A belt-driven carriage finds its home when a blade on it enters an optical fork. This part is that blade and its mounting.

Datum: the carriage plate's top face, its left edge, and the middle plane of the fork's slot.

- Plate: two M3 threads, 5 mm in from the left edge, 7.75 and 15.75 mm forward of the slot's middle plane.
- Fork: slot 6 mm wide and 6.5 deep, open toward the carriage, from 24 to 30 mm above the plate. At the end of travel its mouth lies 3 mm inside the plate's left edge, and the blade must reach 3 mm into it.
- Room: a motor stands 11.8 mm in from the left edge; a fixed frame passes 30 mm above the plate.
- Motion: 50 mm/s; no load but its own weight.
- Dusty workshop, 500 a year.

Nothing pushes on this piece, so it only has to stay straight and opaque. A laser-cut strip of 1.5 mm DC01 with one bend does both, and zinc keeps it from rusting.

The strip is 10 mm wide and starts flush with the plate's left edge, which gives exactly the 3 mm of entry at the end of travel. It leaves 1.8 mm to the motor. In the 6 mm slot the blade has 2.25 mm on each side, enough for the bend's tolerance.

The upright is 29 mm high. It overlaps the fork by 5 mm and ends 1 mm below the level of the frame's underside. The foot is 21 mm long and takes both M3 screws in line, so the blade cannot turn. The nearer hole is 8.5 mm from the heel, which keeps the screw's head off the bend.

CAD program (CadQuery, mm):

```python
"""X flag. Its heel is the origin: on the plate's top face, 5 mm in from the left edge and 0.75 mm behind the slot's middle plane. x runs forward, y to the right, z up."""

import cadquery as cq

CLEARANCE = {2.5: 2.7, 3: 3.4, 4: 4.5, 5: 5.5, 8: 9}  # ISO 273 medium; fine for M2.5
FLAG_T = 1.5
FLAG_R = 1
X_FLAG_W, X_FLAG_FOOT, X_FLAG_H, X_FLAG_HOLES = 10, 21, 29, (8.5, 16.5)


def angle_section(foot, height, t, r):
    """Section of a sheet with one square bend, its heel at the origin."""
    return (
        cq.Sketch()
        .polygon([(0, 0), (foot, 0), (foot, t), (t, t), (t, height), (0, height), (0, 0)])
        .vertices(cq.selectors.NearestToPointSelector((t, t, 0)))
        .fillet(r)
        .reset()
        .vertices(cq.selectors.NearestToPointSelector((0, 0, 0)))
        .fillet(r + t)
        .reset()
    )


flag = (
    cq.Workplane("XZ")
    .placeSketch(angle_section(X_FLAG_FOOT, X_FLAG_H, FLAG_T, FLAG_R))
    .extrude(X_FLAG_W / 2, both=True)
    .copyWorkplane(cq.Workplane("XY", origin=(0, 0, FLAG_T)))
    .pushPoints([(x, 0) for x in X_FLAG_HOLES])
    .hole(CLEARANCE[3], FLAG_T)
)

result = flag
```
